- Cushions the back of the hand against a rigid deck that carries four finger drives.
- Datum: x from the knuckles toward the elbow, y from the middle of the hand toward the little finger.
- The deck's flat underside runs from x 14 to 140. Inside the side walls its half width is 42 mm at x 15 and 27 mm at x 102, then it narrows to a tongue of 23 mm.
- The gap between deck and hand is 2 mm.
- Eight screw heads, 5.6 mm across, lie flush in that underside. The drives' lanes are 5° apart and meet at x 252; in each lane the screws are at (20, −6.7) and (82, −2.5).
- A technician must reach any drive's screws with the cushion in place.
- Worn on skin for sessions of 30 minutes and longer.
- 40 needed a year.

A flat cushion with many openings is quickest cut by laser from self-adhesive foam sheet, which needs no die at 40 a year. The sheet is 2 mm thick, to fill the gap.

The outline follows the deck's floor, drawn in by 1 mm so that the foam doesn't stand out past a hard edge. It runs from x 15 to 139.

Three of the rear screws get round windows of 7 mm, which clear the 5.6 mm heads. The front screws lie close to the front edge: a round window there would leave a strip only 1.4 mm wide at the narrowest, which would tear or peel. So those four openings are slots, 7 mm wide, that run out through the edge. Each opening is turned with its drive's lane.

At the rear screw nearest the thumb, a round window would leave a strip only 0.9 mm wide at the side edge, narrower than the one avoided in front. So that opening is a slot too, 7 mm wide, that runs out through the side edge.

The part in OpenSCAD (millimetres):

```openscad
// Deck liner. z runs from the hand up to the deck, so the adhesive is on the top face.

$fn = 96;

FAN_RADIUS = 252;  // the fingers' planes meet this far behind the knuckles
FAN_ANGLE = 5;
PAD_T = 2;
FRAME_GAP = 0.45;
FRAME_SCREWS = [[20, -6.7], [82, -2.5]];
DECK_X = [13, 103];
TONGUE_END = 140;
TONGUE_HALF = 23;
BOSS_D = 7;

function unit(v) = v / norm(v);

// The points of corner p between a and b, rounded to radius r
function corner(a, p, b, r) =
    r == 0 ? [p] :
    let (
        u = unit(a - p),
        v = unit(b - p),
        half = acos(u * v) / 2,
        centre = p + unit(u + v) * r / sin(half),
        first = p + u * r / tan(half) - centre,
        start = atan2(first[1], first[0]),
        sweep = (cross(u, v) < 0 ? 1 : -1) * (180 - 2 * half),
        steps = ceil($fn * abs(sweep) / 360)
    )
    [for (i = [0:steps])
        let (t = start + sweep * i / steps)
        centre + r * [cos(t), sin(t)]];

// A polygon through [u, v, radius], anticlockwise
module outline(corners) {
    n = len(corners);
    xy = [for (c = corners) [c[0], c[1]]];
    polygon([for (i = [0:n - 1])
        each corner(xy[(i + n - 1) % n], xy[i], xy[(i + 1) % n], corners[i][2])]);
}

function wall_in(x) = (FAN_RADIUS - x) * tan(2 * FAN_ANGLE) + FRAME_GAP;

module floor_plan(inset = 0) {
    front = DECK_X[0] + 1 + inset;
    rear = DECK_X[1] - inset;
    edge = [
        [front, wall_in(front) - inset, 0],
        [rear, wall_in(rear) - inset, 0],
        [rear + 6, TONGUE_HALF - inset, 4],
        [TONGUE_END - inset, TONGUE_HALF - inset, 5]
    ];
    outline(concat(
        [for (c = edge) [c[0], -c[1], c[2]]],
        [for (i = [len(edge) - 1:-1:0]) edge[i]]
    ));
}

// Places children in the plane of finger k
module fan(k) {
    translate([FAN_RADIUS, 0])
        rotate((1.5 - k) * FAN_ANGLE)
            translate([-FAN_RADIUS, 0])
                children();
}

module slot(length, d) {
    hull()
        for (x = [-length / 2, length / 2])
            translate([x, 0])
                circle(d = d);
}

linear_extrude(PAD_T)
    difference() {
        floor_plan(1);

        // The drives' screws stay free, so that one drive can be changed
        for (k = [1:3])
            fan(k)
                translate(FRAME_SCREWS[1])
                    circle(d = BOSS_D);

        // Nearest the thumb, the rear opening runs out through the side edge, where a round one would leave too thin a strip
        fan(0)
            translate(FRAME_SCREWS[1] - [0, BOSS_D])
                rotate(90)
                    slot(2 * BOSS_D, BOSS_D);

        for (k = [0:3])
            fan(k)
                translate(FRAME_SCREWS[0] - [BOSS_D, 0])
                    slot(2 * BOSS_D, BOSS_D);
    }
```
